Four corner posts carry the hood over a machine's deck. One design should serve all four corners, which makes 48 a year.

Heights start at the deck. An M8 screw comes up through the deck on the post's axis and stands 20 above it. At the top, two crossbars meet each post at right angles. They are 40 mm square, centred at height 600, and have an M8 thread in each end. The hood's top is at 620 and should be flush.

Panes 5 mm thick stand between the posts at the sides and reach 10 into them, with a rubber gasket. Door hinges of 4 kg doors must fix to the rear posts at any height. Someone may lean on the hood's top with 200 N. The hood should come apart with hand tools.

Panes, hinges and crossbars all want a groove along the post, so I choose standard 40 mm slotted bar in 6063, sawn to 620 mm and anodised. The 12.3 mm deep slots take the panes' 10 mm and their gasket.

The lower end of the core is tapped M8, 22 mm deep for the 20 mm of screw. A 200 N push at the top, shared by four posts, is 31 N m each. Over the 20 mm from screw to edge that pulls the screw with about 1550 N, which an M8 carries easily.

Each crossbar gets a button-head screw in its end, and the head slides down the post's slot from the top. To tighten it, a key goes through a 7 mm hole at height 600. One hole is drilled right through in each direction, so the same post fits any corner.

The model, in FreeCAD:

```python
"""Hood post."""

import FreeCAD as App
import Part
from FreeCAD import Vector

UP = Vector(0, 0, 1)
DOWN = Vector(0, 0, -1)
RIGHT = Vector(1, 0, 0)
BACK = Vector(0, 1, 0)
TAP_DRILL = {3: 2.5, 4: 3.3, 5: 4.2, 6: 5, 8: 6.8, 10: 8.5, 16: 14}
bar, door_bar, bar_core = 40, 30, TAP_DRILL[8]
SLOT = {bar: [(4.1, 0), (4.1, 4.3), (10.2, 4.3), (10.2, 7), (5, 12.3)], door_bar: [(4.1, 0), (4.1, 2.2), (8.2, 2.2), (8.2, 4.8), (4, 9)]}
key_hole, core_thread = 7, 22
hood_height = 620


def mirrored(half):
    """A closed outline from its right half."""
    return half + [(-u, v) for u, v in reversed(half)]


def drill(shape, points, face, d, depth):
    for point in points:
        shape = shape.cut(Part.makeCylinder(d / 2, depth, point, -face))
    return shape


def bar_section(size, length):
    blank = Part.makeBox(size, size, length, Vector(-size / 2, -size / 2, 0))
    corners = [e for e in blank.Edges if e.BoundBox.ZLength > length / 2]
    blank = blank.makeFillet(2, corners)

    outline = [Vector(size / 2 - depth, half, 0) for half, depth in mirrored(SLOT[size])]
    slot = Part.Face(Part.makePolygon(outline + outline[:1])).extrude(UP * length)
    cuts = [slot.rotated(Vector(0, 0, 0), UP, angle) for angle in (0, 90, 180, 270)]
    cuts.append(Part.makeCylinder(bar_core / 2, length))
    pitch = 0.77 * size
    for x in (-pitch / 2, pitch / 2):
        for y in (-pitch / 2, pitch / 2):
            cuts.append(Part.makeCylinder(size / 16, length, Vector(x, y, 0)))
    return blank.cut(cuts)


size = bar
length = hood_height
tapped = [DOWN]
key_holes = [(hood_height - bar / 2, RIGHT), (hood_height - bar / 2, BACK)]

part = bar_section(size, length)
for end in tapped:
    part = drill(part, [Vector(0, 0, length if end == UP else 0)], end, 8, core_thread)
for z, face in key_holes:
    part = drill(part, [Vector(0, 0, z) + face * (size / 2)], face, key_hole, size)

result = part
Part.show(result)
```
